Moving plate of a linear slide; it carries a drive unit and 60 kg of tooling. 300 a year. Datum: near edge y = 0, centre line x = 0, underside z = 0.
- Four guide blocks below, 34 wide, at x ±40, y 33 and 247; M4 on 26 × 26, 6 deep
- Base walls reach z 1.5 outside x ±58
- Drive seat 116 × 90 centred at x 3.8, y 91; M5 at x -46.2 and 56.8, y 61 and 121. It slides 3.5 across, kept square; its 47.6 mm pinion passes through
- Tooling plate 120 × 120 beyond the drive: M5 at x ±43, y 180, 230, 263 and x 0, y 263; 5 mm dowels at x ±43, y 205
- Cable bracket under the tooling plate: foot 2 thick, 60 long, M4 heads 2.2 high at x 62, y 152 and 192
- Switch flag: M3 at x -69, y 158 and 172, z 10

I mill it from 6061-T6: it has many accurate holes and steps and must stay light. At 280 long, the near 136 mm takes the drive and 144 remain for the tooling.

The drive area is 12 thick and the rest 15. The 3 mm step between them is the straight edge along which the drive seat slides. The block screws sit in counterbores down to 7 mm above the underside, so their heads end at 11 and the seat passes over them. A 58 mm window lets the pinion through even when it is 3.5 off centre.

Outside x = ±57 the underside is cut up by 3 mm. Without that the plate would strike the base walls; with it there is 1.5 of air. On the right a pocket 5 deep takes the cable bracket's foot and screw heads, 4.2 together, so the tooling plate lies flat over them. The dowel holes are H7.

The model, in CadQuery:

```python
"""Carriage plate."""

import math
import cadquery as cq

SIDES = (-1, 1)
CLEARANCE = {3: 3.4, 4: 4.5, 5: 5.5, 6: 6.6, 8: 9}  # ISO 273, medium
THREAD_PITCH = {2: 0.4, 3: 0.5, 4: 0.7, 5: 0.8, 6: 1, 8: 1.25}
EDGE = 0.3  # broken edges of the milled plates
LEDGE_X = 32
RAIL_X = 40
BLOCK_HOLES = 26
MODULE = 1.5
TOOTH_PITCH = 5
RACK_SIZE = 15
DOWEL_D = 5
PINION_TEETH = 28
PINION_R = PINION_TEETH * TOOTH_PITCH / (2 * math.pi)
CARRIAGE_L, CARRIAGE_W, CARRIAGE_T = 280, 138, 15
DRIVE_L, DRIVE_T = 136, 12  # the drive area lies lower than the payload face
REBATE_X, REBATE_H = 57, 3  # clears the walls of the base
BLOCK_END = 33
BLOCK_YS = (BLOCK_END, CARRIAGE_L - BLOCK_END)
BLOCK_SCREWS = [(s * RAIL_X + i * BLOCK_HOLES / 2, y + j * BLOCK_HOLES / 2) for y in BLOCK_YS for s in SIDES for i in SIDES for j in SIDES]
BLOCK_SCREW_Z, BLOCK_SCREW_BORE = 7, 8
PINION_WINDOW_D = 58
PAYLOAD_X, PAYLOAD_Y, PAYLOAD_PITCH, PAYLOAD_BACK_Y = 43, 205, 50, 263
PAYLOAD_HOLES = [(s * PAYLOAD_X, PAYLOAD_Y + j * PAYLOAD_PITCH / 2) for s in SIDES for j in SIDES] + [(k * PAYLOAD_X, PAYLOAD_BACK_Y) for k in (-1, 0, 1)]
PAYLOAD_DOWELS = [(s * PAYLOAD_X, PAYLOAD_Y) for s in SIDES]
SEAT_L = 90
SEAT_SLOTS = [(i * 51.5, j * 30) for i in SIDES for j in SIDES]
SEAT_ADJUST = 4
BACK_OFF = 2 * MODULE + 0.5  # at the slots' end the pinion is 0.5 out of the rack and 0.9 short of the right ledge
SEAT_SCREWS = [(x + BACK_OFF - SEAT_ADJUST / 2, y) for x, y in SEAT_SLOTS]
DRIVE_X = RACK_SIZE - MODULE - LEDGE_X + PINION_R
DRIVE_Y = DRIVE_L - SEAT_L / 2
BRACKET_Y = 142
BRACKET_L = 60
BRACKET_FOOT_X = 51
POCKET_Z, POCKET_ROOM, POCKET_R = 10, 2, 5.5  # the foot and its screw heads lie below the payload face
POCKET_X, POCKET_YS = BRACKET_FOOT_X - POCKET_ROOM, (BRACKET_Y - POCKET_ROOM, BRACKET_Y + BRACKET_L + POCKET_ROOM)
BRACKET_SCREWS = [(62, BRACKET_Y + BRACKET_L / 2 + s * 20) for s in SIDES]
FLAG_Y, FLAG_Z, FLAG_THREAD = 165, 10, 7
FLAG_HOLES = [s * 7 for s in SIDES]

side = CARRIAGE_W / 2
drive_area = cq.Workplane("XY", origin=(0, 0, DRIVE_T)).box(CARRIAGE_W, DRIVE_L, CARRIAGE_T, centered=(True, False, False))
rebates = (
    cq.Workplane("XY")
    .pushPoints([(s * (REBATE_X + side) / 2, CARRIAGE_L / 2) for s in SIDES])
    .rect(side - REBATE_X, CARRIAGE_L)
    .extrude(REBATE_H)
)
pocket = (
    cq.Workplane("XY", origin=(POCKET_X, POCKET_YS[0], POCKET_Z))
    .box(side - POCKET_X, POCKET_YS[1] - POCKET_YS[0], CARRIAGE_T, centered=False)
    .edges("|Z and <X")
    .fillet(POCKET_R)
)
plate = (
    cq.Workplane("XY")
    .box(CARRIAGE_W, CARRIAGE_L, CARRIAGE_T, centered=(True, False, False))
    .cut(drive_area)
    .cut(rebates)
    .faces(">Z")
    .edges()
    .chamfer(EDGE)
    .cut(pocket)
)
plate = (
    plate.faces(">Z")
    .workplane(origin=(0, 0, 0))
    .pushPoints(BLOCK_SCREWS)
    .cboreHole(CLEARANCE[4], BLOCK_SCREW_BORE, CARRIAGE_T - BLOCK_SCREW_Z)
    .pushPoints([(DRIVE_X, DRIVE_Y)])
    .hole(PINION_WINDOW_D)
    .pushPoints([(DRIVE_X + x, DRIVE_Y + y) for x, y in SEAT_SCREWS])
    .hole(5)
    .pushPoints(PAYLOAD_HOLES)
    .hole(5)
    .pushPoints(PAYLOAD_DOWELS)
    .hole(DOWEL_D)
    .pushPoints(BRACKET_SCREWS)
    .hole(4)
)

flag_holes = cq.Workplane("YZ", origin=(-side, 0, 0)).pushPoints([(FLAG_Y + y, FLAG_Z) for y in FLAG_HOLES])
plate = plate.cut(flag_holes.circle(3 / 2).extrude(FLAG_THREAD, combine=False))
flag_drills = cq.Workplane("YZ", origin=(-side, 0, 0)).pushPoints([(FLAG_Y + y, FLAG_Z) for y in FLAG_HOLES])
plate = plate.cut(flag_drills.circle((3 - THREAD_PITCH[3]) / 2).extrude(FLAG_THREAD + 3 * THREAD_PITCH[3], combine=False))

result = plate
```
